- Turns four rows of guide balls round at the end of a running block and spreads grease to them. One cap serves either end.
- Datum: the block's end face, at the centre of the four rows.
- Balls: 4.762 mm; loaded rows at x ±19.7, return holes at x ±13.1, both at heights ±3.3.
- Block: 38.8 mm wide, from -7.1 to 8.1 in height; M3 threads at x ±7, height 0, with mouths 5.5 mm wide and 1.8 mm deep.
- Rail: walls at x ±20, floor at -7.9, track radius 2.5 mm round the loaded rows. No contact allowed.
- Behind it: a 1 mm rubber wiper that needs locating, then a steel plate.
- An M6 grease nipple or plug sits at the centre.
- Depth available for cap and wiper: 9 mm. Speed 500 mm/s, in grease.
- Needed: 600 a year.

Four curved ball ways and their grease grooves would be slow to cut, so the cap is moulded. Acetal runs quietly against steel balls and tolerates grease. The mould parts on the face that meets the block, where every way is open.

Each way is 5.2 mm across and turns on a 3.3 mm radius, reaching 5.9 mm deep. The 7.5 mm body leaves 1.6 mm behind it. Lips of 2.15 mm radius reach into the rail's tracks without touching and lead the balls into the turn.

Hollow pegs, 5.4 x 1.5 mm, round the screw holes locate the cap in the block's mouths. On the back, a 1 mm boss locates the wiper and stops the screws from crushing it. Four pockets, 4.5 mm deep, thin the heavy middle. The body, pockets and screw holes have 0.6 degrees of draft.

The centre hole is drilled and tapped M6 after moulding. Grooves 1.2 mm wide lead grease from it to all four turns.

The part in build123d (millimetres):

```python
"""Return cap. Lies with its face on z = 0; y is the block's height."""

import math
from build123d import *

CORE = {2.5: 2.05, 3: 2.5, 4: 3.3, 5: 4.2, 6: 5}  # tap drills
CLEAR = {3: 3.4, 4: 4.5, 5: 5.5, 6: 6.4}
LEAD_IN = 0.3
UP = (0, 0, 1)
RIGHT = (1, 0, 0)
NEAR = (0, -1, 0)
SIDES = (-1, 1)


def pair(x, y, z):
    """A point and its mirror image across x = 0."""
    return [(side * x, y, z) for side in SIDES]


def four(x, y, z):
    return pair(x, -y, z) + pair(x, y, z)


RAIL_H = 23
CHANNEL_W = 40
FLOOR_T = 8
GUIDE_GAP = 0.6
GUIDE_Z, ROW_STEP = 15.9, 6.6
BALL_X, ROW_Z = (CHANNEL_W - GUIDE_GAP) / 2, [GUIDE_Z + way * ROW_STEP / 2 for way in SIDES]
TURN_R = 3.3
RETURN_D = 5.2
BLOCK_W = CHANNEL_W - 2 * GUIDE_GAP
BLOCK_STEP = RAIL_H + 1 - GUIDE_Z
BLOCK_BOTTOM = FLOOR_T + 0.8 - GUIDE_Z
ROWS = [z - GUIDE_Z for z in ROW_Z]
GREASE_GROOVE = 1.2
GREASE_GROOVE_Z = 4.1
CAP_T, CAP_INSET, DRAFT, NIPPLE_D = 7.5, 0.1, 0.6, 6
CAP_SCREW_X = 7
PEG_D = 5.4
PEG_L = 1.5
CAP_BOSS_D, CAP_BOSS_W = 8.4, 5.6  # fills the wiper's hole: it locates the rubber, and keeps the screws from squeezing it
CAP_POCKET_AT, CAP_POCKET_L, CAP_POCKET_W, CAP_POCKET = (5.9, 4.7), 6.2, 2, 4.5
SCOOP_R = 2.15
WIPER_T = 1
ON_FLOOR = (Align.CENTER, Align.CENTER, Align.MIN)
FROM_EDGE = (Align.CENTER, Align.MIN)


def facing(way, points):
    """A place at each point, with its z axis along way."""
    return [Plane(point, z_dir=way).location for point in points]


def turned(profile):
    """The solid of revolution of (radius, z) points."""
    with BuildPart(mode=Mode.PRIVATE) as solid:
        with BuildSketch(Plane.XZ):
            Polygon(*profile, align=None)
        revolve(axis=Axis.Z)
    return solid.part


def drill_point(d):
    return d / 2 / math.tan(math.radians(59))


def holes(way, points, steps, lead_in=0, point=False):
    """Cuts a stepped hole, [(diameter, depth), ...], at each point of the part being built."""
    profile, top = [(0, 0)], 0
    for d, depth in steps:
        profile += [(d / 2 + lead_in, 0), (d / 2, -lead_in)] if lead_in and not top else [(d / 2, -top)]
        profile.append((d / 2, -depth))
        top = depth
    tool = turned(profile + [(0, -top - point * drill_point(steps[-1][0]))])
    add([place * tool for place in facing(way, points)], mode=Mode.SUBTRACT)


def cap_sketch(inset, lip_r=0):
    """The outline that block, cap, wiper and wiper plate share, drawn in by inset, with lips that reach into the rail's tracks."""
    with BuildSketch(mode=Mode.PRIVATE) as outline:
        with Locations((0, BLOCK_BOTTOM + inset)):
            Rectangle(BLOCK_W - 2 * inset, BLOCK_STEP - BLOCK_BOTTOM - 2 * inset, align=FROM_EDGE)
        if lip_r:
            with Locations(*[(side * BALL_X, z) for side in SIDES for z in ROWS]):
                Circle(lip_r)
    return outline.sketch


def cap_boss_sketch():
    with BuildSketch(mode=Mode.PRIVATE) as boss:
        Circle(CAP_BOSS_D / 2)
        SlotCenterToCenter(2 * CAP_SCREW_X, CAP_BOSS_W)
    return boss.sketch


def way_section(plane, reach, d):
    """The section of a ball way that turns about the plane's y axis, reach away from it."""
    with BuildSketch(mode=Mode.PRIVATE) as section:
        Rectangle(reach, d, align=(Align.MIN, Align.CENTER))
        with Locations((reach, 0)):
            Circle(d / 2)
        split(bisect_by=Plane.YZ)
    return plane * section.sketch


def cap_turns():
    """All that is open toward the block: the ball ways, and the grooves that take grease to each of them."""
    with BuildPart(mode=Mode.PRIVATE) as ways:
        for side in SIDES:
            for z in ROWS:
                middle = (side * (BALL_X - TURN_R), z, 0)
                revolve(way_section(Plane(middle, x_dir=RIGHT, z_dir=UP), TURN_R, RETURN_D), Axis(middle, NEAR), 180)
        with BuildSketch():
            Rectangle(GREASE_GROOVE, 2 * GREASE_GROOVE_Z)
            with Locations(*[(0, way * GREASE_GROOVE_Z) for way in SIDES]):
                Rectangle(2 * (BALL_X - 2 * TURN_R), GREASE_GROOVE)
        extrude(amount=GREASE_GROOVE)
    return ways.part


def cap_blank():
    with BuildPart(mode=Mode.PRIVATE) as blank:
        extrude(cap_sketch(CAP_INSET, SCOOP_R), amount=CAP_T, taper=DRAFT)
        extrude(Plane.XY.offset(CAP_T) * cap_boss_sketch(), amount=WIPER_T)
    return blank.part


def cap_cores():
    """What the mould's pins and blades form from the back: the pockets, the screws' holes, and the nipple's hole before it is drilled."""
    with BuildPart(mode=Mode.PRIVATE) as cores:
        with BuildSketch(Plane.XY.offset(CAP_T)):
            with Locations(*four(*CAP_POCKET_AT, 0)):
                SlotOverall(CAP_POCKET_L, CAP_POCKET_W)
        extrude(amount=-CAP_POCKET, taper=DRAFT)
        high = PEG_L + CAP_T + WIPER_T
        for d, points in ((CORE[NIPPLE_D] - 0.4, [(0, 0, -PEG_L)]), (CLEAR[3], pair(CAP_SCREW_X, 0, -PEG_L))):
            with Locations(*points):
                Cone(d / 2, d / 2 + high * math.tan(math.radians(DRAFT)), high, align=ON_FLOOR)
    return cores.part


def cap_pegs():
    with BuildPart(mode=Mode.PRIVATE) as pegs:
        with Locations(*pair(CAP_SCREW_X, 0, -PEG_L)):
            Cylinder(PEG_D / 2, PEG_L, align=ON_FLOOR)
        chamfer(pegs.edges().group_by(Axis.Z)[0], LEAD_IN)
    return pegs.part


with BuildPart() as cap:
    add([cap_blank(), cap_pegs()])
    add(cap_cores(), mode=Mode.SUBTRACT)
    add(cap_turns(), mode=Mode.SUBTRACT)
    holes(UP, [(0, 0, CAP_T + WIPER_T)], [(NIPPLE_D, CAP_T + WIPER_T)])

result = cap.part
```
